- One of the loose pins that read the key in a pin tumbler lock. This length serves the 6.0 mm cut.
- Datum: the key's back, which lies flush with one side of the round plug, 12.93 mm in diameter.
- Plug: 3 mm bore square to its axis. With the right key, the pin must end on the plug's far surface and turn with it inside a 13 mm bore.
- Key: cut with a 1.2 mm flat and 45° flanks, sliding under the pin.
- Body: 3 mm chamber in line with the pin's bore, but up to 0.06 mm out along the plug. The pin must enter it freely as the key goes in.
- A cut 0.6 mm too high must still block the plug.
- A flat driver presses on the outer end with up to 1.2 N.
- Damp, lubricated; about 18,000 a year over all codes, two in this lock.

Length comes first: 12.93 - 6.0 = 6.93 mm puts the end on the plug's surface. The pin is turned from free-cutting brass rod and tumbled. At 2.9 mm it has 0.1 mm of play, more than the 0.06 mm by which the bores can be out of line.

The nose is a 90° cone, to match the cut's flanks, with a 0.8 mm radius that rests on the flat and slides over the ridges.

The outer end is domed by 0.2 mm. A flat end's rim would stand about 0.17 mm proud of the round plug and catch in the chamber. Below the dome, a taper 0.4 mm long takes 0.15 mm off the radius, to find the chamber.

Dome and taper together are 0.6 mm long. If the cut is 0.6 mm too high, the full diameter still stands about 0.14 mm past the chamber's edge and blocks.

CAD program (FreeCAD, mm):

```python
"""Key pin C."""

from math import asin, cos, radians, sin, tan

import FreeCAD as App
import Part
from FreeCAD import Vector

BORE_D = 13
CHAMBER_D = 3
BLADE_H = 8.4
CUT_STEP = 0.6  # six depths, of which this cylinder's code uses four; each cylinder gets a code of its own
CUT_H = {size: BLADE_H - depth * CUT_STEP for size, depth in {"A": 2, "B": 3, "C": 4, "D": 6}.items()}
PLUG_D = BORE_D - 0.07  # 0.05 of play is left when both are plated
PIN_D = CHAMBER_D - 0.1
PIN_DOME, PIN_LEAD, PIN_TAPER = 0.2, 0.4, 0.15  # the taper finds the chamber within the plug's end play
NOSE_ANGLE, NOSE_R = 90, 0.8
KEY_PIN_L = {size: PLUG_D - h for size, h in CUT_H.items()}  # on the right key each ends flush with the plug


def make_key_pin(size):
    """Nose at the origin, dome toward +Z."""
    length, r, half = KEY_PIN_L[size], PIN_D / 2, radians(NOSE_ANGLE / 2)
    blend = Vector(NOSE_R * cos(half), 0, NOSE_R * (1 - sin(half)))
    rim = Vector(r, 0, blend.z + (r - blend.x) / tan(half))
    crown = Vector(r - PIN_TAPER, 0, length - PIN_DOME)
    nose_mid = radians(90 - NOSE_ANGLE / 2) / 2
    dome_r = (crown.x ** 2 + PIN_DOME**2) / (2 * PIN_DOME)
    dome_mid = asin(crown.x / dome_r) / 2
    tip, top = Vector(0, 0, 0), Vector(0, 0, length)

    nose = Part.Arc(tip, Vector(NOSE_R * sin(nose_mid), 0, NOSE_R * (1 - cos(nose_mid))), blend).toShape()
    side = Part.makePolygon([blend, rim, Vector(r, 0, length - PIN_DOME - PIN_LEAD), crown])
    dome = Part.Arc(crown, Vector(dome_r * sin(dome_mid), 0, length - dome_r * (1 - cos(dome_mid))), top).toShape()
    axis = Part.LineSegment(top, tip).toShape()
    profile = Part.Face(Part.Wire([nose] + side.Edges + [dome, axis]))
    return profile.revolve(Vector(0, 0, 0), Vector(0, 0, 1), 360)


result = make_key_pin("C")
Part.show(result)
```
